- Closes the rear of a plastic carrier that holds four live pins, and stops the pins being pushed back when the joint is plugged: 37.5 N each.
- Datum: the carrier's rear face and the middle of the casing.
- The casing's bore is 28.4 x 44.4 mm. A plastic spigot's end, a rim round an opening of 24.5 x 40.5 mm, stands 1.5 mm behind the carrier and can take the push.
- Four cells open in the rear face at 9 mm pitch, 7.3 mm wide, from 2.8 to 11 mm behind the middle.
- Each pin's tail ends 3 mm inside its cell. It is a flat 5.9 x 1.2 mm, from 3.0 to 4.2 mm behind the middle.
- A wire about 6 mm across leaves each cell, centred 7.4 mm behind the middle. Its far end is already terminated, so it can't be threaded.
- 400 V; 20,000 a year.

Since the wires can't be threaded, the cover is a comb. Four slots run in from its rear edge, and the wires drop in sideways. The slots are 5.7 mm wide with round bottoms, slightly under the wire, so they also grip it.

The plate is 28 x 44 mm and 1.5 mm thick, and fills the space up to the spigot. From it a stopper reaches 3 mm into each cell, right up to the pin's tail. Below the slot each stopper keeps a floor about 1.8 mm thick, which covers the whole 1.2 mm of the flat. The stopper sees plain compression, 37.5 / 6.8 = 5.5 MPa. The plate then carries the push to the spigot's rim in bending, which is to be tested.

The stoppers are 0.04 mm oversize per side, so the cover stays pressed in during assembly without glue. It is moulded in PA6-GF30 V0, which is stiff, insulating and flame-retardant. Stoppers and slots leave a plain two-plate mould without slides.

The part in OpenSCAD (millimetres):

```openscad
// Carrier cover. A comb that grips the wires; its stoppers stand behind the pins, and the spigot stands behind it.
// The carrier's rear face is at x = 22.5 (CARRIER_L); z runs from the middle of the casing towards its back.

$fn = 96;
eps = 0.01;

CASE_W = 30;
CASE_H = 46;
CASE_T = 0.8;
PLAY = 0.2;
CASE_BORE = [CASE_W - 2 * CASE_T, CASE_H - 2 * CASE_T];
PLUG_W = CASE_BORE[0] - 2 * PLAY;
PLUG_H = CASE_BORE[1] - 2 * PLAY;
DRAFT = 0.5;
POLES = ["L1", "L2", "L3", "N"];
PITCH = 9;
POLE_Y = 4.5;  // the pins' axes, behind the middle
STUB_D = 3;
SKIN = 1.5;
PLUG_R = 1;
POCKET_W = 7.3;
POCKET_R = 0.3;
WIRE_SLOT = 6.4;
WIRE_RISE = 4.4;
WIRE_GRIP = 0.5;
CARRIER_L = 22.5;
CELL_H = 8.2;
STOPPER_L = 3;
STOPPER_BITE = 0.04;
CARRIER_FLOOR = POLE_Y - STUB_D / 2 - PLAY;
CARRIER_WIRE = POLE_Y - STUB_D / 2 + WIRE_RISE;
POLE_ROW = [for (k = [0 : len(POLES) - 1]) (k - (len(POLES) - 1) / 2) * PITCH];

// A round-bottomed slot for each wire, reaching both ways from x.
module slots(x, z, width, reach) {
    top = width / 2 + PLUG_W * tan(DRAFT);
    rotate([90, 0, 90])
        translate([0, 0, x])
            linear_extrude(2 * (reach + eps), center = true)
                for (y = POLE_ROW)
                    translate([y, z]) {
                        circle(d = width);
                        polygon([[-width / 2, 0], [width / 2, 0], [top, PLUG_W], [-top, PLUG_W]]);
                    }
}

// A drafted block for each cell, narrowing away from the skin.
module stoppers(grown) {
    r = POCKET_R + grown;
    rotate([90, 0, 90])
        for (y = POLE_ROW)
            translate([y, CARRIER_FLOOR + CELL_H / 2, CARRIER_L - STOPPER_L])
                hull()
                    for (i = [-1, 1], j = [-1, 1])
                        translate([i * (POCKET_W / 2 - POCKET_R), j * (CELL_H / 2 - POCKET_R), 0])
                            cylinder(h = STOPPER_L + eps,
                                     r1 = r - STOPPER_L * tan(DRAFT),
                                     r2 = r + eps * tan(DRAFT));
}

module skin() {
    rotate([90, 0, 90])
        translate([0, 0, CARRIER_L])
            linear_extrude(SKIN)
                offset(r = PLUG_R)
                    square([PLUG_H - 2 * PLUG_R, PLUG_W - 2 * PLUG_R], center = true);
}

module comb() {
    difference() {
        union() {
            skin();
            stoppers(STOPPER_BITE);
        }
        slots(CARRIER_L, CARRIER_WIRE, WIRE_SLOT - WIRE_GRIP - PLAY, STOPPER_L);
    }
}

comb();
```
